This is the frame and upper handle of a one-handed ratchet cutter for plastic pipe up to 60.3 mm. Positions are in mm from the blade's pivot: x toward the handle's tail, y toward the side the blade opens to.

- Pivot: a 7.84 mm sleeve, with 10 and 9 mm heads seated 14 mm apart. A carrier 6 mm thick and 58 mm in radius swings 90° on it. Its 2.9 mm blade reaches 86 mm, with the open tip at (-48, 71).
- Support the pipe on both sides of the cut.
- A lever 17.8 mm wide turns on a 4.88 mm pin at (42.5, -48.5). Stop it 39.3° inward and 17.5° outward.
- Hold 3 mm pins at (-21, -38.5) and (164, 59.5), and 5 mm pins at (-34.4, -43) and (20.5, -61.5). A 6 mm latch swings on the tail pin.
- Worst loads: 7,500 N at the pivot, 2,900 N at the lever pin.
- Wet sites; 200,000 a year.

The frame needs a hook, a handle, stops and pin seats in one stiff piece. At 200,000 a year that is a die casting in aluminium A380, powder coated.

- **Hollow.** One slide draws the main hollow at 45° toward the lever, with 0.7° of draft.
- **Cheeks.** They are 17 mm over the pivot and widen to 25 mm below, to take the lever between them.
- **Pivot.** Drafted faces cannot guide a carrier, so the hub is cast full and sawn 6.1 mm wide. That leaves 0.05 mm a side. Each cheek is 3.95 mm thick under its head: 3,750 / (7.84 × 3.95) = 121 MPa.
- **Cradle.** Two rails, 21 mm over both, carry the pipe beside a 3.4 mm blade slot.
- **Pins.** The four small pins have blind holes from the far side, with 1.5 mm of metal left. Bosses inside the hollow support the two behind the cradle.
- **Stops.** Steps in the cheeks end the squeeze, and a rib in the near cheek ends the outward pull.

The part in CadQuery (millimetres):

```python
"""Body."""

from math import atan2, cos, degrees, hypot, radians, sin, tan
import cadquery as cq


def polar(radius, angle, centre=(0, 0)):
    return centre[0] + radius * cos(radians(angle)), centre[1] + radius * sin(radians(angle))


def turned(point, angle, centre=(0, 0)):
    return polar(hypot(*point[:2]), degrees(atan2(point[1], point[0])) + angle, centre)


LEVER_PIN = (42.5, -48.5)
LATCH_PIN = (164, 59.5)
ANCHOR_PIN = (-21, -38.5)
PIVOT_D = 8
PIN_D = 5
SMALL_PIN_D = 3
BLIND_SKIN = 1.5
SHUT = 91.5
STROKE = 39.3
RELEASE = -17.5
HEEL_ANGLE = 33
HEEL = 16


def heel(out, ahead, swing=0):
    """A place on the blade's heel: out from the pivot, and ahead toward the tip."""
    return turned((out, ahead), HEEL_ANGLE + swing)


RATCHET_T = 3
SIDE_T = 1.5
CARRIER, NOTCH = RATCHET_T / 2 + SIDE_T, 1 - HEEL
TAIL = -126
BLADE_STOP = turned((55, -PIN_D / 2 - 0.03), TAIL)  # the ratchet plate's tail rests on it when open
FRONT = 9
FRONT_ANGLE = 63


def front(along, out=0):
    """A place on the lever's front edge, measured from the pin's foot."""
    return turned((along, FRONT + out), FRONT_ANGLE)


LEVER_COIL = dict(wire=2, r=4.2, low=-6.6, high=6.6, preload=36, turns=6)
COIL_BACK = 21
COIL_AT = turned(front(-COIL_BACK, LEVER_COIL["r"] + LEVER_COIL["wire"] / 2 - 0.15), 0, LEVER_PIN)
SEAT_PIN = polar(LEVER_COIL["r"] - (LEVER_COIL["wire"] + PIN_D) / 2 - 0.05, -90, COIL_AT)  # the legs draw the coil up against it
RETURN_SPRING = dict(wire=0.7, outer=6.3, active_coils=24, free_length=28.7)
FACE, RAIL, CHEEK, DRAFT, RAIL_FADE, RAIL_FADE_FROM = 8.5, 10.5, 12.5, 1.5, 2.7, -8
BACK_R = 5.5
HEAD_R = 2.5
EDGE_R = 1
RAIL_R = 0.6
UNDERSIDE = [(-81.5, -17.3, 0), (-88.2, -24, 4), (-68.5, -67, 85), (-16, -77.3, 14), (-5, -67, 8), (39.5, -66.5, 6), (53, -55.5, 7),
             (35, -5.5, 9), (72.5, 24, 180), (118, 45, 155), (169, 54, 3)]
HANDLE_BACK = [(169, 65, 0), (166, 72, 7.5), (138.5, 70.5, 115), (51.5, 37.5, 45)]
HEAD = [(27, 58, 0), (2, 58, 3), (-15.5, 28, 0)]
THROAT = [(-3, -34, 33), (-60.5, -41, 20)]
CRADLE = [(-79.8, -15.5, 2.2), (-74.7, -24.7, 30), (-60, -38, 16), (-6.2, -29.4, 30.5), (-16.5, 27.5, 1.2)]
RAIL_BACK = [(-12, 29.5, 1.2), (0.5, -37, 35), (-61.5, -43.5, 22), (-75.5, -30, 40), (-83.5, -19.3, 1.2)]
RAMP_CENTRE, RAMP_FOOT, RAMP_TOP, RAMP_BLEND = (166, -160), 201, 190.5, 15
COUNTERBORE_D, COUNTERBORE_FLOOR, BLADE_SLOT = 11, 7, 3.4
CORE_PULL, CORE_DRAFT, GUIDE_DRAFT, CORE_R = -45, 0.7, 0.55, 1  # the hollow is drawn toward the lever


def behind(centre, corners):
    """Corners about a place in the hollow, measured against its slide's pull and across it."""
    return [(*turned(c, CORE_PULL + 180, centre), c[2]) for c in corners]


def on_lever(angle, corners):
    return [(*turned(c, angle, LEVER_PIN), c[2]) for c in corners]


HOLLOW, HUB_CAST, HOOK_GAP, TOP_GAP, LATCH_GAP, COIL_GAP, POCKET = 5.3, 2.3, 4, 3.4, 3.25, 7.75, 8.95
BOSS_GAP = RETURN_SPRING["outer"] / 2 + 0.1  # the return spring's first coil lies between the anchor's bosses
ANCHOR_BOSS_R, STOP_BOSS_R = 4.8, 8  # 1.6 diameters from each pressed pin's centre
HUB_GAP, HUB_SAW_AT, HUB_SAW_D = CARRIER + 0.05, (-17.5, 0), 50  # the hub's faces are cast full, and sawn to guide the side plates
PAD_ROOT, PAD_END = heel(22, NOTCH, SHUT), heel(50, NOTCH, SHUT)  # the face that stops the side plates when shut
HOLLOW_OUTLINE = [(-42, -67.5, 2), (-42, -80, 2), (-30, -97, 2), (200, -97, 2), (200, 39.7, 2), (162.5, 68.7, 5), (139, 67.3, 112), (51, 33.8, 48), (26.5, 54.5, 5),
                  (-9, 54.5, 2), (*PAD_END, 2), (*PAD_ROOT, 1.2), (-9, 23.5, 1.2), (6.8, 7, 8), (6.8, -6.5, 8), (-9.5, -14, 1.5), (-15, -27, 20), (-20.7, -31.5, 1.2),
                  (-13.5, -39.4, ANCHOR_BOSS_R), (-35.4, -53, STOP_BOSS_R), (-49.8, -39.8, 3), (-64.8, -42.2, 1.2)]
HUB_OUTLINE = [(-16, 25.5, 0), (-22, 20, 0), (-16, -10, 0), (2, -30, 0), (32, 0, 0), (0, 25.5, 0)]
PAD_OUTLINE = [(-10, 40, 0), (-20, 26, 0), (-14, 20, 0), (10, 20, 0), (-6, 44, 0)]  # guides the blade
BOSS_OUTLINE = [(-51.5, -40.5, 0), (-35, -60, 0), (-9, -40, 0), (-19.5, -31, 0), (-30, -36.3, 0)]  # between the bosses of blade stop and anchor
HOOK_OUTLINE = [(-135, 2, 0), (-80, -43.5, 0), (-76, -39.5, 0), (-54, -60.5, 60), (-39, -68, 0), (-57, -47, 0), (-80, -22.5, 1), (-72, -14, 0), (-112, 29, 0)]
GUARD_OUTLINE = [(-135, 2, 0), (-68.5, -56, 0), (-64.5, -52, 0), (-58, -55, 0), (-105, -5, 0)]  # a slot too narrow for a finger, round the shut blade's tip
TOP_OUTLINE = [(-3, 52, 0), (22, 52, 0), (22, 60, 0), (-8, 100, 0), (-58, 100, 0)]
LATCH_BOSS = [(168, 55.3, 3), (168, 72, 0), (144, 72, 0), (161.8, 55.3, 3)]
COIL_PAD = behind(COIL_AT, [(-20, -4.7, 0), (32, -6.3, 0), (32, 7.5, 0), (-20, 6, 0)])
POCKET_EDGE, POCKET_RAMP = 192.5, 198  # room for the lever between the lower cheeks
STROKE_STOP = on_lever(STROKE, [(34.5, 37.3, 0), (8.5, 22.3, 1)])  # a step that the lever's hump meets
LEG_RIB = behind(COIL_AT, [(32, 4.6, 0), (4, 5.4, 1), (4, 9, 1), (32, 10, 0)])  # seats the lever spring's fixed leg
RELEASE_RIB = [*on_lever(RELEASE, [(*front(-14.5, -0.15), 1), (*front(-7, -0.15), 1)]), (11, -26.5, 0), (5, -33, 0)]  # in the near cheek only, for the lever's nose
POCKET_OUTLINE = [(-25, -70, 0), (-8, -95, 0), (170, -95, 0), (60, 4, 0), *STROKE_STOP, (20, -11.5, 0), *LEG_RIB]
SLOT_OUTLINE = [(-90, -14, 0), (-63, -46, 0), (-15, -40, 0), (-5, -14, 0), (-20, -5, 0)]
BLIND_PINS = {SMALL_PIN_D: [(LATCH_PIN, FACE), (ANCHOR_PIN, FACE)], PIN_D: [(BLADE_STOP, FACE), (SEAT_PIN, CHEEK)]}  # drilled from the far side


def bends(corners):
    """Each corner's place and radius, the directions back and ahead, and half the angle between them."""
    places = [cq.Vector(c[0], c[1], 0) for c in corners]
    found = []
    for i, place in enumerate(places):
        back = (places[i - 1] - place).normalized()
        ahead = (places[(i + 1) % len(places)] - place).normalized()
        found.append((place, corners[i][2], back, ahead, back.getAngle(ahead) / 2))
    return found


def arcs(corners):
    """The start, middle, end and centre of each corner's arc."""
    found = []
    for place, radius, back, ahead, half_angle in bends(corners):
        inward = (back + ahead).normalized()
        reach = radius / tan(half_angle)
        centre = place + inward * (radius / sin(half_angle))
        found.append((place + back * reach, centre - inward * radius, place + ahead * reach, centre))
    return found


def inset(corners, depth):
    """The corners of a counterclockwise outline moved inward, with the arcs' centres kept."""
    moved = []
    for place, radius, back, ahead, half_angle in bends(corners):
        step = depth if ahead.cross(back).z > 0 else -depth
        place = place + (back + ahead).normalized() * (step / sin(half_angle))
        moved.append((place.x, place.y, radius - step if radius else 0))
    return moved


def outline(corners, plane="XY", origin=(0, 0, 0)):
    """A closed wire with rounded corners."""
    rounds = arcs(corners)
    sketch = cq.Workplane(plane, origin=origin).moveTo(rounds[-1][2].x, rounds[-1][2].y)
    for corner, (start, middle, end, _) in zip(corners, rounds):
        sketch = sketch.lineTo(start.x, start.y)
        if corner[2]:
            sketch = sketch.threePointArc((middle.x, middle.y), (end.x, end.y))
    return sketch.close()


def slab(corners, half):
    """Half of a drafted piece, from the parting plane up."""
    upper = inset(corners, half * tan(radians(DRAFT)))
    low, high = arcs(corners), arcs(upper)
    up = cq.Vector(0, 0, half)
    faces = [cq.Face.makeFromWires(outline(corners).val()),
             cq.Face.makeFromWires(outline(upper, origin=(0, 0, half)).val())]
    for i, (start, _, end, centre) in enumerate(low):
        flat = [low[i - 1][2], start, high[i][0] + up, high[i - 1][2] + up]
        faces.append(cq.Face.makeFromWires(cq.Wire.makePolygon(flat, close=True)))
        if corners[i][2]:
            first, last = start - centre, end - centre
            if first.cross(last).z < 0:
                first, last = last, first
            cone = cq.Solid.makeCone(corners[i][2], upper[i][2], half, centre, cq.Vector(0, 0, 1), degrees(first.getAngle(last)))
            cone = cone.rotate(centre, centre + cq.Vector(0, 0, 1), degrees(atan2(first.y, first.x)))
            faces.append(cq.Workplane(obj=cone).faces("%CONE").val())
    return cq.Workplane(obj=cq.Solid.makeSolid(cq.Shell.makeShell(faces)))


def above(at, normal):
    """All that lies over a sloping plane."""
    return cq.Workplane(cq.Plane(at, None, normal)).rect(1000, 1000).extrude(100)


def core(corners, half, at, pull, radius=0, lean=CORE_DRAFT, boss=False):
    """Half of a slide, which is so thick at one place and thickens toward its pull; or the top, which is a boss."""
    slide = outline(corners).extrude(CHEEK)
    top = above((*at, half), (*polar(-tan(radians(lean)), pull), 1))
    slide = slide.intersect(top) if boss else slide.cut(top)
    if radius:
        slide = slide.faces(">Z").edges().fillet(radius)
    return slide


def whole(half):
    return half.union(half.mirror("XY"))


def rim(part, height):
    """The edges between a piece's drafted rim and its faces from that height up."""
    sides = part.faces().filter(lambda f: abs(f.normalAt().z - sin(radians(DRAFT))) < 0.005)
    return sides.edges().filter(lambda e: min(v.Z for v in e.Vertices()) > height - 0.01)


def ring(profile):
    """A body of revolution about the centre of the cheek's ramp."""
    return outline(profile, "XZ", (*RAMP_CENTRE, 0)).revolve(360, (0, 0, 0), (0, 1, 0))


def body_form():
    """The near half of the body's outside."""
    rail = slab((CRADLE + RAIL_BACK)[::-1], RAIL)
    rail = rail.cut(above((0, RAIL_FADE_FROM, RAIL), (0, tan(radians(RAIL_FADE)), 1)))
    rail = rim(rail, FACE).fillet(RAIL_R)

    form = slab(UNDERSIDE + HANDLE_BACK + HEAD + THROAT, CHEEK)
    ramp = [(RAMP_TOP - 4.5, CHEEK, 0), (RAMP_TOP, CHEEK, RAMP_BLEND), (RAMP_FOOT, FACE, RAMP_BLEND), (2 * RAMP_FOOT, FACE, 0)]
    form = form.cut(ring([*ramp, (ramp[-1][0], 2 * CHEEK, 0), (ramp[0][0], 2 * CHEEK, 0)]))
    for run, radius in ((HANDLE_BACK, BACK_R), (HEAD, HEAD_R), (UNDERSIDE, EDGE_R)):
        corner = cq.Vertex.makeVertex(run[1][0], run[1][1], 0)
        nearest = min(rim(form, FACE).vals(), key=lambda e: e.distance(corner))
        form = form.newObject([nearest]).fillet(radius)
    form = form.union(rail)
    counterbore = (
        cq.Workplane("XY", origin=(0, 0, COUNTERBORE_FLOOR))
        .circle(COUNTERBORE_D / 2)
        .extrude(CHEEK - COUNTERBORE_FLOOR, taper=-3)
    )
    return form.cut(counterbore)


def body_hollows():
    """The hollow that opens toward the lever, and those in hook and head."""
    rise, back = tan(radians(CORE_DRAFT)), CORE_PULL + 180
    pocket = ring([(60, 0, 0), (POCKET_RAMP, 0, 0), (POCKET_RAMP, HOLLOW, 0), (POCKET_EDGE, POCKET, 2), (60, POCKET + rise * (POCKET_EDGE - 60), 0)])
    pocket = pocket.intersect(outline(POCKET_OUTLINE).extrude(CHEEK))
    pocket = pocket.cut(core(COIL_PAD, COIL_GAP, COIL_AT, CORE_PULL, boss=True))
    main = core(HOLLOW_OUTLINE, HOLLOW, (0, 0), CORE_PULL, CORE_R)
    for corners, half in ((HUB_OUTLINE, HUB_CAST), (PAD_OUTLINE, BLADE_SLOT / 2), (BOSS_OUTLINE, BOSS_GAP)):
        main = main.union(core(corners, half, corners[0][:2], CORE_PULL, lean=GUIDE_DRAFT))
    main = main.cut(core(LATCH_BOSS, LATCH_GAP, LATCH_PIN, CORE_PULL, boss=True))
    near = main.union(pocket.cut(outline(RELEASE_RIB).extrude(CHEEK)))
    main = near.union(main.union(pocket).mirror("XY"))
    hook = core(HOOK_OUTLINE, HOOK_GAP, CRADLE[2][:2], back)
    hook = hook.union(core(GUARD_OUTLINE, BLADE_SLOT / 2, GUARD_OUTLINE[3][:2], back, CORE_R / 2))
    return main, whole(hook), whole(core(TOP_OUTLINE, TOP_GAP, TOP_OUTLINE[1][:2], back))


body = whole(body_form())
for hollow in body_hollows():
    body = body.cut(hollow)
body = body.cut(outline(SLOT_OUTLINE).extrude(BLADE_SLOT / 2, both=True))
body = body.cut(cq.Workplane("XY").center(*HUB_SAW_AT).circle(HUB_SAW_D / 2).extrude(HUB_GAP, both=True))
body = body.cut(cq.Workplane("XY").circle(PIVOT_D / 2).extrude(2 * CHEEK, both=True))
body = body.cut(cq.Workplane("XY").center(*LEVER_PIN).circle(PIN_D / 2).extrude(2 * CHEEK, both=True))
for diameter, pins in BLIND_PINS.items():
    for place, half in pins:
        body = body.cut(cq.Workplane("XY", origin=(*place, half - BLIND_SKIN)).circle(diameter / 2).extrude(-2 * CHEEK))

result = body
```
